Between the blade rows of a one-piece turbomolecular rotor stand fixed discs that turn the gas back toward the next row. A closed disc can't be fitted over the rotor, so each comes as two equal pieces, pushed in from the sides. Design that piece.
- Space between the rotor rows: 8 mm high. Keep at least 0.8 mm free above and below.
- Rotor hub: Ø102, turning at 24,000 rpm; keep at least 1 mm off it.
- Rotor blades: Ø180.6 at the tips, leaning about 40° from the axis at their roots and winding like a left-hand thread. The fixed blades must lean the other way.
- Outer edge: gripped between two flat rings, Ø182 inside, within a Ø186.6 bore. The grip sets the height.
- High vacuum, 100 °C bake.
- Four pieces a pump, 1,200 a year.

The 8 mm space less 1 mm on each side gives a thickness of 6 mm. I mill the whole half from 6061 plate, from both faces, so rims and vanes are one piece with nothing to work loose above a fast rotor.

The outer rim runs from Ø182 to Ø186.2, under the gripping rings, with flat faces. The inner rim is 3 mm wide and starts at Ø104.4, which leaves 1.2 mm to the hub. It ties the vane ends together.

Sixteen vanes, 1.7 mm wide measured round the disc, wind through 6° over the thickness, against the rotor's lean. That is about 44° from the axis at the inner rim and 58° at the outer. They stand 11.25° apart, so neighbours never overlap and a cutter can reach each flank.

No vane crosses the parting line. Each half stops 0.1 mm short of the diameter, so the pair closes without forcing the rims out of round.

The model, in CadQuery:

```python
"""Milled stator. Half a disc; its vanes slope against the rotor's blades."""

import cadquery as cq

HUB = 51
STATOR_R = 93.1
STATOR_H = 6
STATOR_GAP = 1.2
INNER_RIM = 3
SPLIT = 0.1
VANES, VANE_SWEEP, VANE_W = 16, 6, 1.7  # on a milled half
SPACER_IN = 91
VANE_RIM = HUB + STATOR_GAP


def ring(inside, outside, low, high):
    return cq.Workplane("XY", origin=(0, 0, low)).circle(outside).circle(inside).extrude(high - low)


vane_in, vane_out = VANE_RIM + INNER_RIM - 1, SPACER_IN + 1
vanes = (
    cq.Workplane("XY")
    .polarArray((vane_in + vane_out) / 2, 90 / VANES - VANE_SWEEP / 2, 180 / VANES, VANES, fill=False)
    .rect(vane_out - vane_in, VANE_W)
    .twistExtrude(STATOR_H, VANE_SWEEP)
)

half_space = (
    cq.Workplane("XY")
    .box(3 * STATOR_R, 2 * STATOR_R, 3 * STATOR_H, centered=(True, False, True))
    .translate((0, SPLIT, 0))
)

half = (
    ring(VANE_RIM, VANE_RIM + INNER_RIM, 0, STATOR_H)
    .union(ring(SPACER_IN, STATOR_R, 0, STATOR_H))
    .intersect(half_space)
    .union(vanes)
)

result = half
```
